- When a wafer cassette is set down on a load port, this part presses one of the port's switches, which helps to tell the port the carrier's type.
- Datum: the port's horizontal datum plane and the wafer axis, with y toward the cassette's opening.
- It hangs from the flat underside of the base plate, 26 mm above the datum plane. The plate is 5 mm austenitic stainless steel, open to a tool from above.
- Switch contact: a level face at least 15 mm across, centred at (70, −88.5) or (−70, −88.5), and no more than 2 mm above the datum plane.
- Docking blocks under the same plate reach 25 mm down. On a flat table they must carry the cassette, not this part.
- Load: the switch's spring only.
- It goes through 550 °C bakes in air or nitrogen, and ultrasonic washing. No grease or thread adhesive.
- Quantity: 200 a year, in small batches.

Height is the size that counts here. The switch needs at least 26 − 2 = 24 mm, and the docking blocks stop at 25 mm. I make the post 24.5 mm high: its face is then 1.5 mm above the datum plane, and on a table it hangs 0.5 mm clear.

A plain round post is quick to turn from bar, and needs no setting to an angle. At 18 mm across, with a 1 mm chamfer round the free end, it keeps a flat face of 16 mm for the 15 mm asked.

Since its angle doesn't matter and the switch only pushes it against the plate, one central M4 screw from above is enough, with no dowel. The thread is 6.5 mm deep in a blind hole, so the contact face stays whole. The screw is vented to let gas out of that hole.

The material is 303 stainless steel, which turns freely and bears the bake uncoated.

The model, in FreeCAD:

```python
"""Outer post. An information pad, which tells the load port the carrier's type.

Drawn upside down about its own axis: z = 0 lies against the base plate's underside, and z points down to the load port.
"""

import FreeCAD as App
import Part
from FreeCAD import Vector

THREADS = {3: (0.5, 2.5, 3.4, 6.72), 4: (0.7, 3.3, 4.5, 8.96), 5: (0.8, 4.2, 5.5, 11.2)}
TAP_DEPTH, DRILL_DEPTH = 6.5, 8.5
PAD_H, POST_CHAMFER = 24.5, 1
OUTER_POST_D = 18
DOWN = Vector(0, 0, -1)
FLIP = App.Placement(Vector(0, 0, 0), App.Rotation(Vector(0, 1, 0), 180))


def blind_hole(d, drill, depth=TAP_DEPTH, beyond=DRILL_DEPTH - TAP_DEPTH):
    """The room of a tapped or reamed blind hole under z = 0."""
    hole = Part.makeCylinder(d / 2, depth, Vector(0, 0, 0), DOWN)
    hole = hole.fuse(Part.makeCylinder(drill / 2, depth + beyond, Vector(0, 0, 0), DOWN))
    return hole.removeSplitter()


TAPPED = {4: blind_hole(4, THREADS[4][1])}
d = OUTER_POST_D

post = Part.makeCylinder(d / 2, PAD_H)
top_edges = [e for e in post.Edges if e.CenterOfMass.z > PAD_H - 0.01]
post = post.makeChamfer(POST_CHAMFER, top_edges)
post = post.cut(TAPPED[4].transformed(FLIP.toMatrix()))

result = post
Part.show(result)
```
